Two M12 inductive switches tell a lifting cart that its deck has run past either end of its travel, and one bracket, 100 a year, holds both. From the top of the steel plate on which it stands, their level axes are at 28.5 and 109.5 mm, one above the other, and each must be adjustable up or down by at least 2.5 mm; the plate has two M5 threads, 18 and 34 mm behind the bracket's front face. The switches weigh about 45 g each with nuts 18 mm across flats, face a steel flag 2 mm away, and shake with the cart.

An angle does this with one bend: 3 mm DC01 sheet, laser-cut, folded and zinc-plated.

The upright is 127.5 mm high and 28 mm wide, so the 18 mm nuts seat fully. Each switch sits in an upright slot 12.4 mm wide and 18 mm long, which gives 2.8 mm of adjustment either way. The foot is 42 mm long and has two 5.5 mm holes over the plate's threads.

The upper switch decides the thickness. A 10 N push there bends the upright by about 0.4 mm, including the loss at the lower slot, and the gap to the flag is 2 mm. The lower slot starts 19.5 mm up, well clear of the bend, so folding does not distort it.

The part in OpenSCAD (millimetres):

```openscad
/* Switch bracket. */

$fn = 96;

eps = 0.01;

STROKE = 50;
CLEAR_5 = 5.5;  // ISO 273 medium

SHAFT_Z = 236;
GEAR_AXIS_H = 45;
BRIDGE_TOP = SHAFT_Z - GEAR_AXIS_H;
LIMIT_AT = 5.5;
BRACKET_T = 3;
BRACKET_W = 28;
SWITCH_BRACKET_HOLES = [[18, 0], [34, 0]];
FLAG_Z = 235;
FLAG_TAB = 20;

SWITCH_HEIGHTS = [
    FLAG_Z - FLAG_TAB / 2 - LIMIT_AT - BRIDGE_TOP,
    FLAG_Z + FLAG_TAB / 2 + STROKE + LIMIT_AT - BRIDGE_TOP
];

// Points of an arc about centre c, from angle a to angle b.
function arc(c, r, a, b, n = $fn / 4) =
    [for (i = [0:n]) let (w = a + (b - a) * i / n) c + r * [cos(w), sin(w)]];

// Section of an angle, with its outer corner at the origin.
// The sheet is t thick and bent with an inside radius of t.
module knee(foot, high, t) {
    c = [2 * t, 2 * t];
    polygon(concat(
        [[0, high]],
        arc(c, 2 * t, 180, 270),
        [[foot, 0], [foot, t]],
        arc(c, t, 270, 180),
        [[t, high]]
    ));
}

// Upright slot, centred on the origin.
module slot(length, width) {
    hull()
        for (s = [-1, 1])
            translate([0, s * (length - width) / 2])
                circle(d = width);
}

difference() {
    rotate([90, 0, 0])
        linear_extrude(BRACKET_W, center = true)
            knee(42, SWITCH_HEIGHTS[1] + 18, BRACKET_T);

    for (p = SWITCH_BRACKET_HOLES)
        translate([p[0], p[1], -eps])
            cylinder(d = CLEAR_5, h = BRACKET_T + 2 * eps);

    // the switches are set in these slots
    for (z = SWITCH_HEIGHTS)
        translate([-eps, 0, z])
            rotate([90, 0, 90])
                linear_extrude(BRACKET_T + 2 * eps)
                    slot(18, 12.4);
}
```
